- A hollow aluminium switch box is clamped between a flange and the collar of a handle bar that runs through it. This part keeps the clamping force from crushing the box.
- Box: two 5 mm walls with 70 mm between their inner faces, and 16.2 mm holes for the bar. One side is open for assembly.
- Bar: 15.9 mm in diameter where it crosses the box.
- Clamping force: 5 kN.
- A push-button's body points at the bar from the open side and ends 12 mm from the bar's axis.
- Ten a year; dry inside the box.

This is a strut round the bar: a piece of drawn S235 tube, faced to length on the lathe.

Length matters most. At 69.95 mm it slips into the 70 mm gap from the open side. The box walls then spring in by 0.05 mm before the tube takes the load, which they can do without harm.

The outside is 22 mm, so its surface is 1 mm clear of the push-button with the tube centred on the bar, and still 0.45 mm clear if the tube is clamped hard over to that side. The 17 mm bore passes over the 15.9 mm bar with about half a millimetre all round. That leaves a ring of 153 mm², which 5 kN loads with 33 MPa. Both ends have 0.5 mm chamfers inside and out, so 92 mm² bears on the aluminium walls, with 54 MPa; they can take that.

The model, in build123d:

```python
"""Handle spacer. Carries the bar's preload across the hollow of the box."""

from build123d import *

HANDLE_SPACER = dict(outside=[(22, 69.95)], inside=[(17, 69.95)])


def outline(corners):
    """A sketch through corners (u, v), or (u, v, radius) where they are rounded."""
    with BuildSketch() as sketch:
        Polygon(*(c[:2] for c in corners), align=None)
        for u, v, radius in (c for c in corners if len(c) > 2 and c[2]):
            fillet(sketch.vertices().sort_by_distance((u, v, 0))[0], radius)
    return sketch.sketch


def spin(corners, mode=Mode.ADD):
    """An outline in (radius, z), revolved about z."""
    revolve(Plane.XZ * outline(corners), Axis.Z, mode=mode)


def flank(steps, start, edge, side):
    """(radius, z) along the outside (side 1) or the bore (side -1) of a turned piece, with both ends chamfered."""
    line, z = [], start
    for *d, length in steps:
        line += [p for p in ((d[0] / 2, z), (d[-1] / 2, z + length)) if p not in line]
        z += length
    (r0, z0), (r1, z1) = line[0], line[-1]
    return [(r0 - side * edge, z0), (r0, z0 + edge), *line[1:-1], (r1, z1 - edge), (r1 - side * edge, z1)]


def turn(outside, inside=(), start=0, edge=0.5):
    skin = flank(outside, start, edge, 1)
    bore = flank(inside, start, edge, -1) if inside else [(0, start), (0, skin[-1][1])]
    spin(skin + bore[::-1])


with BuildPart() as spacer:
    turn(**HANDLE_SPACER)

result = spacer.part
```
